Users pull a small quadcopter's battery out at the tail with one hand, and this is the lower half of its case. With z from the floor and x from mid-body toward the tail, it meets the upper half at z=29 with 1.4x4 mm screws at (-20.1,±7.2) and (38.6,0), and holds a cell of 53x23.5x14.8 mm from x=-17 and a 4.5x9x5 mm socket from x=-22.9, centred on z=29. It slides on rails at z=18.9, y=±8.8, between walls 26.5 mm apart; below them a trough 12 mm wide, floor z=14.9, has a window 7.2 mm wide from x=27.55 to 31.15 in which the case must lock. Behind x=34 the case forms the body's tail, which narrows from 31 mm wide to 11 mm at x=42. Release may take at most 5 N from a thumb; 60,000 a year.

The lock has to be worked from the tail, so I mould a sprung tongue under the tray and let it reach out behind. ABS takes the bending and makes a case with 1 mm walls.

- **Tongue:** 9 mm wide, 1.7 mm thick and 29.5 mm long. Its barb drops 0.8 mm into the window, sloped in front so that it clicks in by itself.
- **Force:** with the thumb 23.8 mm from the root and a modulus of 2,300 MPa, about 2.7 N lifts the barb free. Near 4 N the tongue meets a stop under the tail, at about 1 % strain, so the thumb can't overbend it.
- **Grip:** three ribs and a lip down to z = 9.5 let the thumb draw the case out. Ribbed flats on either side give two fingers a hold.
- **Fit:** the case is 26 mm wide, 0.25 mm clear on each side, with a chamfered front. Two 1 mm dowels locate the upper half.
- **Tool:** a slide from the tail forms the gap above the tongue.

The part in CadQuery (millimetres):

```python
"""Battery tray."""

import math
import cadquery as cq

SEAM = 29  # height at which the shells meet
WALL, BELLY_WALL = 1.0, 1.2
DRAFT, BORE_DRAFT = 1.0, 0.7
HULL = [(-39.5, 6, 36.5, 26.5, 6), (-38, 8.8, 38.8, 26, 8.8), (-34, 10.8, 41.4, 25, 10.6), (-27, 13, 44, 21.5, 12.7), (-18, 15.4, 45.8, 16.9, 15.3),
        (-8, 16.6, 46.7, 16.9, 15.3), (4, 17.3, 46.9, 16.9, 15.3), (16, 17.5, 46.1, 16.9, 15.3), (26, 17.1, 44.6, 16.9, 15.3), (35, 15.3, 41.8, 16.9, 15.3),
        (39, 12, 39.4, 18.5, 11.6), (41, 8.8, 37, 21.5, 8.4), (42, 5.5, 34.5, 24.5, 5.5)]
BELLY = [(1, 0), (0.99, 0.3), (0.965, 0.62), (0.89, 0.885), (0.68, 0.98), (0.34, 0.997), (0, 1)]
HULL_SECTIONS = 19
SHORT_SCREW = 4
PILOT_D, BOSS_D = 1.1, 3.2
FIT = 0.1  # between mouldings that locate each other
PACK_FRONT, PACK_W, PACK_BOTTOM, PACK_TOP, PACK_CORNER, PACK_WALL, PACK_LEAD = -18.5, 26, 19, 36.6, 2.7, 1.0, 1.0
PACK_NOSE, PACK_NOSE_W, PACK_NOSE_H, MOUTH_W, MOUTH_H = -24, 11, 7, 6, 2.6
PACK_SCREWS, LUG_T = [(-20.1, -7.2), (-20.1, 7.2), (38.6, 0)], 1.2  # two beside the nose, one in the tail
DOWELS, DOWEL_D, DOWEL_H = [(35.7, -13.5), (35.7, 13.5)], 1.0, 1.2  # they locate the lid's tail, as the socket does its nose
BAY_GAP, TAIL_X, TAIL_RAKE = 0.25, 34, 3
SOCKET_L = 4.5
SOCKET_W = 9
SOCKET_H = 5
LATCH_ROOT = 14.5
LATCH_END = 44
LATCH_W = 9
LATCH_T = 1.7
LATCH_Z = 17.65
LATCH_SLOPE = 2.5
CATCH_X, CATCH_W, CATCH_L, CATCH_H = 31, 6, 3, 0.8
THUMB_Z, LIP_Z, GRIP_RIBS, GRIP_PITCH, GRIP_RIB_W = 11.5, 9.5, 3, 2.3, 1.1
HEEL_END, HEEL_W, HEEL_Z, HEEL_WALL = 41.2, 14.4, 14.3, 1.5  # ribbed flats for two fingers, either side of the latch
KEEL_Z = 13.7
FLOOR = HULL[7][3] + BELLY_WALL
KEEL_FLOOR = KEEL_Z + BELLY_WALL


def tan(degrees):
    return math.tan(math.radians(degrees))


def polar(radius, degrees):
    return radius * math.cos(math.radians(degrees)), radius * math.sin(math.radians(degrees))


def hull_line(column, x):
    """A column of the hull's table at x, on a curve that never overshoots its rows."""
    xs, values = [row[0] for row in HULL], [row[column] for row in HULL]
    rates = [(values[k + 1] - values[k]) / (xs[k + 1] - xs[k]) for k in range(len(xs) - 1)]
    slopes = [rates[0], *(2 * p * q / (p + q) if p * q > 0 else 0 for p, q in zip(rates, rates[1:])), rates[-1]]
    k = max(i for i in range(len(rates)) if i == 0 or xs[i] <= x)
    step = xs[k + 1] - xs[k]
    t = (x - xs[k]) / step
    return (1 - t) ** 2 * ((1 + 2 * t) * values[k] + t * step * slopes[k]) + t * t * ((3 - 2 * t) * values[k + 1] + (t - 1) * step * slopes[k + 1])


def inset(column, x, wall, way=1):
    """The same line, a wall's thickness further in."""
    return way * min(way * hull_line(column, x + dx) - dz for dz, dx in (polar(wall, a) for a in range(-90, 91, 5)))


def hull(wall=0.0):
    """The hull below the seam, and 1 mm past it; with a wall, the room inside."""
    curve = BELLY + [(-y, z) for y, z in BELLY[-2::-1]]
    parameters = [0.0]
    for p, q in zip(curve, curve[1:]):
        parameters.append(parameters[-1] + math.dist(p, q))
    nose, tail, base = HULL[0][0] + wall, HULL[-1][0] - wall, SEAM + 1
    sections = []
    for k in range(HULL_SECTIONS):
        x = (nose + tail) / 2 - (tail - nose) / 2 * math.cos(math.radians(10 + 160 * k / (HULL_SECTIONS - 1))) / math.cos(math.radians(10))
        width, height = inset(1, x, wall), inset(3, x, wall, -1) - base
        lean = -x / HULL[-1][0] * tan(2 * DRAFT)  # nose and tail faces have draft
        tuck = inset(4, x, wall) - width
        points = [cq.Vector(x + lean * (abs(height) * z - 1), (width + tuck * z) * y, base + height * z) for y, z in curve]
        sections.append(cq.Wire.assembleEdges([cq.Edge.makeSpline(points, parameters=parameters), cq.Edge.makeLine(points[-1], points[0])]))
    return cq.Workplane(obj=cq.Solid.makeLoft(sections))


def post(d, z0, z1, draft=DRAFT):
    """A round boss that is d across at z0, and grows by its draft toward z1."""
    corners = [(0, z0), (d / 2, z0), (d / 2 + abs(z1 - z0) * tan(draft), z1), (0, z1)]
    return cq.Workplane("XZ").polyline(corners).close().revolve(360, (0, 0, 0), (0, 1, 0))


def rib(length, width, z0, z1, draft=DRAFT):
    """A rib that is length by width at z0, and grows by its draft toward z1."""
    more = 2 * abs(z1 - z0) * tan(draft)
    return (
        cq.Workplane("XY", origin=(0, 0, z0))
        .rect(length, width)
        .workplane(offset=z1 - z0)
        .rect(length + more, width + more)
        .loft(ruled=True)
    )


def pilot(d, depth, lead=0.15):
    """A blind hole down from z = 0, with a lead-in; it is d across half way down."""
    more = depth / 2 * tan(BORE_DRAFT)
    return (
        cq.Workplane("XZ")
        .polyline([(0, lead), (d / 2 + more + 2 * lead, lead), (d / 2 + more, -lead), (d / 2 - more, -depth), (0, -depth)])
        .close()
        .revolve(360, (0, 0, 0), (0, 1, 0))
    )


def lengthwise(width, *corners):
    """A rail or tongue of this outline in x and z."""
    return cq.Workplane("XZ").polyline(list(corners)).close().extrude(width / 2, both=True)


def tail_opening(bottom):
    """The room for the battery's end cap between the shells, from this height up."""
    behind = HULL[-1][0] + 2
    front = [(TAIL_X + BAY_GAP + abs(z - SEAM) * tan(TAIL_RAKE), z) for z in (PACK_TOP, SEAM, bottom)]
    return lengthwise(2 * HULL[7][1], (behind, bottom), (behind, PACK_TOP), *front)


def pack_loft(stations):
    """The battery case's section below the seam, and a little past it, through stations of x and growth."""
    sections = []
    for x, more in stations:
        edge, width = PACK_BOTTOM - more, PACK_W / 2 + more
        top, foot = width + 2 * tan(DRAFT), width - abs(edge - SEAM) * tan(DRAFT)
        section = (
            cq.Sketch()
            .polygon([(top, SEAM + 2), (-top, SEAM + 2), (-foot, edge), (foot, edge), (top, SEAM + 2)])
            .vertices("<Y")
            .fillet(PACK_CORNER + more)
        )
        sections.append(section.moved(cq.Location(cq.Vector(0, 0, x))))
    return cq.Workplane("YZ").placeSketch(*sections).loft(ruled=True)


def pack_prism(x0, x1, more=0.0, lead=PACK_LEAD):
    """That section, grown by more, from a chamfered front at x0 to x1."""
    behind_front = cq.Workplane(cq.Plane((x0, 0, SEAM), (0, 1, 0), (1, 0, tan(DRAFT)))).rect(100, 100).extrude(100)
    return pack_loft([(x0 - 0.3, more - lead - 0.2), (x0 + 1.5 * lead, more), (x1, more)]).intersect(behind_front)


SOCKET_X = PACK_NOSE + PACK_WALL + 0.05


def pack_nose(x0, x1, width, height):
    return rib(x1 - x0, width, SEAM - height / 2, SEAM + 1).translate(((x0 + x1) / 2, 0, 0))


def pack_mouth():
    """The way through the nose for the plug's pins and the socket's leads."""
    return pack_nose(PACK_NOSE - 1, PACK_FRONT + 2, MOUTH_W, MOUTH_H)


def latch_top(x):
    return LATCH_Z - (x - LATCH_ROOT) * tan(LATCH_SLOPE)


def latch_roof(x):
    """The land on the pack's floor over the tongue; it rises a little to the tail, for draft."""
    return PACK_BOTTOM - (HEEL_END + 2 - x) * tan(DRAFT / 2)


GRIP_XS = [TAIL_X + 2 + k * GRIP_PITCH for k in range(GRIP_RIBS)]


def latch():
    """The tongue with its root, barb, thumb ribs and the lip by which the thumb draws the pack out."""
    under, barb = lambda x: latch_top(x) - LATCH_T, KEEL_FLOOR - CATCH_H
    corners = [(LATCH_ROOT - 4, PACK_BOTTOM + FIT), (LATCH_ROOT - 1.2, under(LATCH_ROOT - 1.2)), (LATCH_END, under(LATCH_END)), (LATCH_END, latch_top(LATCH_END)),
               (LATCH_ROOT, LATCH_Z), (LATCH_ROOT, latch_roof(LATCH_ROOT)), (HEEL_END - 1, latch_roof(HEEL_END - 1)), (HEEL_END - 1, PACK_BOTTOM + FIT)]
    side = (
        cq.Sketch()
        .polygon(corners + corners[:1])
        .vertices(cq.selectors.BoxSelector((LATCH_ROOT - 0.1, 0, -1), (LATCH_ROOT + 0.1, SEAM, 1)))
        .fillet(0.5)
    )
    tongue = cq.Workplane("XZ").placeSketch(side).extrude(LATCH_W / 2, both=True)
    tongue = tongue.union(lengthwise(CATCH_W, (CATCH_X - 0.6, barb), (CATCH_X, barb), (CATCH_X, under(CATCH_X) + FIT), (CATCH_X - CATCH_L, under(CATCH_X - CATCH_L) + FIT)))
    for x in GRIP_XS:
        tongue = tongue.union(rib(GRIP_RIB_W, LATCH_W - 0.2, THUMB_Z, under(x) + FIT).translate((x, 0, 0)))
    return tongue.union(rib(GRIP_RIB_W + 0.3, LATCH_W - 0.4, LIP_Z, under(LATCH_END) + 2 * FIT).translate((LATCH_END - 0.9, 0, 0)))


def heel():
    """A block under the pack's tail: its flanks are ribbed flats to pinch, and the roof of its channel stops the tongue."""
    block = (
        rib(HEEL_END - TAIL_X, HEEL_W, HEEL_Z, SEAM - 1, DRAFT / 2)
        .translate(((TAIL_X + HEEL_END) / 2, 0, 0))
        .intersect(tail_opening(KEEL_Z - 1))
    )
    for x in GRIP_XS:
        for way in (-1, 1):
            block = block.union(post(GRIP_RIB_W, HEEL_Z, SEAM - 1, DRAFT / 2).translate((x - 0.1, way * HEEL_W / 2, 0)))
    return block.cut(rib(2 * HEEL_W, HEEL_W - 2 * HEEL_WALL, PACK_BOTTOM, HEEL_Z - 1).translate((HEEL_END, 0, 0)))


def pack_half():
    *nose_screws, tail_screw = PACK_SCREWS
    cap = hull().intersect(tail_opening(PACK_BOTTOM))
    room = (
        hull(WALL)
        .intersect(pack_prism(PACK_FRONT + 1.3, HULL[-1][0], -PACK_WALL, 0.5))
        # for the tail screw; it runs into the cap's wall
        .cut(rib(BOSS_D + 4, BOSS_D, SEAM + 2, FLOOR, DRAFT / 2).translate((tail_screw[0] + 2, 0, 0)))
    )
    lug_outline = (
        cq.Sketch()
        .rect(2 * (PACK_FRONT - 1 - nose_screws[0][0]) + BOSS_D + FIT, 2 * nose_screws[1][1] + BOSS_D + FIT)
        .vertices()
        .fillet(1.2)
    )
    lugs = (
        cq.Workplane("XY", origin=(PACK_FRONT - 1, 0, SEAM))
        .placeSketch(lug_outline)
        .extrude(-SHORT_SCREW - 0.3, taper=DRAFT)
    )
    above_seam = cq.Workplane("XY", origin=(0, 0, SEAM)).box(200, 100, 20, centered=(True, True, False))
    case = (
        pack_prism(PACK_FRONT, TAIL_X + WALL)
        .union(pack_nose(PACK_NOSE, PACK_FRONT + 1, PACK_NOSE_W, PACK_NOSE_H))
        .union(cap)
        .union(lugs)
        .union(heel())
        .union(latch())
        .cut(above_seam)
        .cut(room)
        # pocket for the socket
        .cut(pack_nose(SOCKET_X, SOCKET_X + SOCKET_L + FIT, SOCKET_W + FIT, SOCKET_H + FIT))
        .cut(pack_mouth())
    )
    for x, y in DOWELS:
        case = case.union(post(DOWEL_D, SEAM, SEAM + DOWEL_H, -DRAFT).translate((x, y, 0)))
    for x, y in PACK_SCREWS:
        case = case.cut(pilot(PILOT_D, SHORT_SCREW - LUG_T + 0.6).translate((x, y, SEAM)))
    return case


result = pack_half()
```
